Both rear arms of a toy quadcopter are closed from below by this cover, so one pattern should fit left and right: 400,000 a year. From the rotor axis at the arm's underside, with x outwards, the arm is a channel 9 mm wide inside, ending in a round pod of 16.6 mm inside. Its underside rises 3.5 mm between x -39.6 and -45.4, and the channel turns off at x -59. The pod's rim has a rebate 14 mm across and 1.1 mm deep, centred at x 2.3, which bears on the cover. The cover must centre the rotor's lower bush, 3 x 2 mm with a 4 x 0.4 mm flange on top, based at z 1.2; this bush only guides the shaft. It also holds a 7 mm motor, 16.5 to 17 mm long, along x at z 5.2 with its front at x -8.6, pressed up by a rubber pad 4 x 4 x 0.8 mm at x -13. The arm takes 1.4 mm screws at (-50.3, 0), in a post that ends at z 5.7, and at (-10.2, ±5.9), in ribs that end at z 3.3; below these ribs its walls have notches 3.8 mm wide.

The cover ends before the channel turns off and is symmetric about the arm's length, so one mould serves both sides. It is an ABS plate 1.1 mm thick and 8.9 mm wide that steps up with the underside.

The lower bush must line up with its partner in the arm. The round end has 0.1 mm of play in the pod, but four small ribs on its rim reach the full 16.6 mm and centre it. The bush sits in a 5 mm boss with a 2.96 mm bore, a light press that is enough for a guide.

The can's lowest line is at z 1.7 and the floor at 1.1. The 0.8 mm pad is squeezed to 0.6 and pushes the motor up into the arm. Two end stops stand 17.1 mm apart, so the longest can still goes in.

Two lugs reach through the arm's walls to the outer screws. The inner screw's head is sunk in a boss.

The part in CadQuery (millimetres):

```python
"""Rear arm cover."""

import math
import cadquery as cq

WALL, COVER_WALL = 1.0, 1.1
DRAFT = 1.0                      # degrees, on the cradles, the lugs' round ends, the inner screw's boss and its well; the other faces are low and upright
LEAN = math.tan(math.radians(DRAFT))
PLAY = 0.1                       # between mouldings that are fast to each other
RUN = 0.2                        # by which the cradles' ends and the lugs' webs are set back
TIGHT = 0.04                     # interference of a press fit, on the diameter
FAR = 80                         # a cutter of this size reaches past any piece

SCREW_CLEAR, SCREW_WELL = 1.6, 3.2
RAMP = (-39.6, -45.4)            # along the arm: where the underside rises to the root
SCREW_X = -50.3
ARM_W = 11.0
CRANK_X = -59.0
ROOT_Z = 3.5
POD_D = 18.6
CENTRING_RIB_D, CENTRING_ANGLES = 1.2, (60, 130, 230, 300)                           # on the cover's rim, without play in the pod
BAND_SHIFT = 2.3
LUG = (-10.2, 5.9)
LUG_D = 3.6
LUG_Z = (0.6, 3.3)
ARM_SEAT_Z, REBATE_R = 4.7, 7.0
MOTOR_D = 7.0
MOTOR_L = 16.5
MOTOR_X = -8.6
MOTOR_Z = 5.2
CRADLE_XS, CRADLE_T = (-10.0, -24.3), 1.0
MOTOR_END_PLAY = 0.6             # between the can and its rear stop: 716 cans are up to 17 long
MOTOR_STOP_X = MOTOR_X - MOTOR_L - MOTOR_END_PLAY
BUSH_D = 3.0
BUSH_H = 2.0
BUSH_FLANGE_T = 0.4
BUSH_BOSS_D = 5.0
BUSH_SEAT_Z = COVER_WALL + PLAY + BUSH_H - BUSH_FLANGE_T


def polar(radius, angle):
    return radius * math.cos(math.radians(angle)), radius * math.sin(math.radians(angle))


def brick(x0, x1, y0, y1, z0, z1):
    x0, x1 = sorted((x0, x1))
    return cq.Workplane(origin=(x0, y0, z0)).box(x1 - x0, y1 - y0, z1 - z0, centered=False)


def post(spot, d, root, tip):
    """A drafted boss or core pin, d across at its tip."""
    height = tip - root
    return cq.Workplane(obj=cq.Solid.makeCone(d / 2 + LEAN * height, d / 2, height, cq.Vector(*spot, root)))


half, radius = ARM_W / 2 - WALL - PLAY / 2, POD_D / 2 - WALL - PLAY
length = -CRANK_X - 0.5

plan = (
    cq.Sketch()
    .circle(radius)
    .push([(-length / 2, 0)])
    .rect(length, 2 * half)
    .reset()
    .push([(BAND_SHIFT, 0)])
    .circle(REBATE_R - PLAY)
    .reset()
    .push([polar(radius + PLAY - CENTRING_RIB_D / 2, angle) for angle in CENTRING_ANGLES])
    .circle(CENTRING_RIB_D / 2)
    .reset()
    .clean()
)

# the wall follows the arm's stepped underside
shift = COVER_WALL * math.tan(math.atan2(ROOT_Z, RAMP[0] - RAMP[1]) / 2)
wall = (
    cq.Workplane("XZ")
    .polyline([
        (FAR, 0),
        (RAMP[0], 0),
        (RAMP[1], ROOT_Z),
        (-FAR, ROOT_Z),
        (-FAR, ROOT_Z + COVER_WALL),
        (RAMP[1] + shift, ROOT_Z + COVER_WALL),
        (RAMP[0] + shift, COVER_WALL),
        (FAR, COVER_WALL),
    ])
    .close()
    .extrude(FAR, both=True)
)
cover = cq.Workplane().placeSketch(plan).extrude(ROOT_Z + 2 * WALL).intersect(wall)

# inner screw's boss, its well and clearance hole
screw = (SCREW_X, 0)
cover = (
    cover
    .union(post(screw, SCREW_WELL + 2 * WALL, ROOT_Z + WALL / 2, ARM_SEAT_Z + WALL))
    .cut(post(screw, SCREW_WELL, -1, ARM_SEAT_Z))
    .cut(cq.Workplane(origin=(*screw, ARM_SEAT_Z - 0.5)).circle(SCREW_CLEAR / 2).extrude(FAR))
)

# lugs that reach through the shell's walls
lug = (
    brick(LUG[0] - LUG_D / 2 + RUN, LUG[0] + LUG_D / 2 - RUN, half - WALL, LUG[1], *LUG_Z)
    .union(post(LUG, LUG_D - PLAY, *LUG_Z))
    .cut(cq.Workplane(origin=(*LUG, -1)).circle(SCREW_CLEAR / 2).extrude(FAR))
)
cover = cover.union(lug).union(lug.mirror("XZ"))

# motor cradles and end stops
cradle_z = (WALL / 2, MOTOR_Z - 0.6)
low, high = [2 * LEAN * (MOTOR_Z - z) for z in cradle_z]
for x, end in zip(CRADLE_XS, (MOTOR_X + CRADLE_T, MOTOR_STOP_X - CRADLE_T)):
    cradle = (
        cq.Workplane(origin=(x, 0, cradle_z[0]))
        .rect(CRADLE_T + low, 2 * (half - RUN) + low)
        .workplane(offset=cradle_z[1] - cradle_z[0])
        .rect(CRADLE_T + high, 2 * (half - RUN) + high)
        .loft(ruled=True)
    )
    cover = cover.union(cradle).union(brick(x, end, -1.5, 1.5, WALL / 2, MOTOR_Z - 2.2))

# The cradles locate the motor's can; a rubber pad on the cover presses it into those of the shell.
motor_room = (
    cq.Workplane("YZ", origin=(MOTOR_STOP_X, 0, MOTOR_Z))
    .circle(MOTOR_D / 2)
    .extrude(MOTOR_X - MOTOR_STOP_X)
)
cover = cover.cut(motor_room)

# lower bush seat, with a lead-in at its mouth
bush_seat = (
    cq.Workplane(origin=(0, 0, WALL / 2))
    .circle(BUSH_BOSS_D / 2)
    .circle((BUSH_D - TIGHT) / 2)
    .extrude(BUSH_SEAT_Z - WALL / 2)
    .faces(">Z")
    .edges(cq.selectors.RadiusNthSelector(0))
    .chamfer(0.15)
)
result = cover.union(bush_seat)
```
